Four posts on a lifting platform slide in ball bushings and keep it level. This is one post.

Distances are from the platform face it stands on.
- Bushing: 12 mm bore, 28 mm long, its balls running directly on the post. It lies from 0.5 to 28.5 mm with the platform down and from 6.5 to 34.5 mm with it raised. The post must fill it throughout.
- The balls need a surface of 58 to 64 HRC.
- The block holding the bushing ends at 35.4 mm with the platform down; the post may not stand out of it.
- The platform is 6.35 mm thick with an 8-32 thread on the post's axis. Thread and bushing may be 0.1 mm out of line, so the post must be able to find its place in the bushing and be fixed afterwards. Only its free end can then be reached.
- Side moment: 0.68 N m.
- 240 a year, in a clean room with only a trace of grease.

The ball track sets the material: 440C stainless, turned, hardened and ground to 11.98 mm, which leaves 0.02 mm of play in the bushing.

The length is 35.1 mm. That ends 0.3 mm inside the block when down. Raised, the full diameter runs to 34.6 mm, just past the bushing, where a 0.5 mm lead chamfer begins.

I keep threads out of the hard steel. An 8-32 screw goes down an 8.5 mm bore and its head clamps a floor 6.5 mm thick, so it can be tightened from the free end with the post in its bushing. The 4.5 mm hole is 0.33 mm larger than the screw, so the post can shift 0.16 mm any way before it is clamped. The foot is ground square, because it alone sets the post upright.

The bore leaves a 1.7 mm wall; 0.68 N m bends that tube with only about 5 MPa. The bore's bottom corner has a 0.8 mm radius, so hardening does not start a crack there.

The model, in CadQuery:

```python
"""Guide post. Lowered, its free end stands 0.3 inside the block; raised, it still fills its bushing."""

import cadquery as cq

CLEAR_8 = 4.5
BUSHING_BORE = 12
POST_L, POST_BORE, POST_LEAD = 35.1, 8.5, 0.5
POST_PLAY, POST_FLOOR, POST_R = 0.02, 6.5, 0.8
POST_D = BUSHING_BORE - POST_PLAY

post = (
    cq.Workplane("XY")
    .circle(POST_D / 2)
    .extrude(POST_L)
    .faces(">Z")
    .edges()
    .chamfer(POST_LEAD)
    .faces(">Z")
    .workplane(origin=(0, 0, POST_L))
    .cboreHole(CLEAR_8, POST_BORE, POST_L - POST_FLOOR)
    # the corner between the bore and its floor
    .edges(cq.selectors.RadiusNthSelector(1))
    .edges("<Z")
    .fillet(POST_R)
)

result = post
```
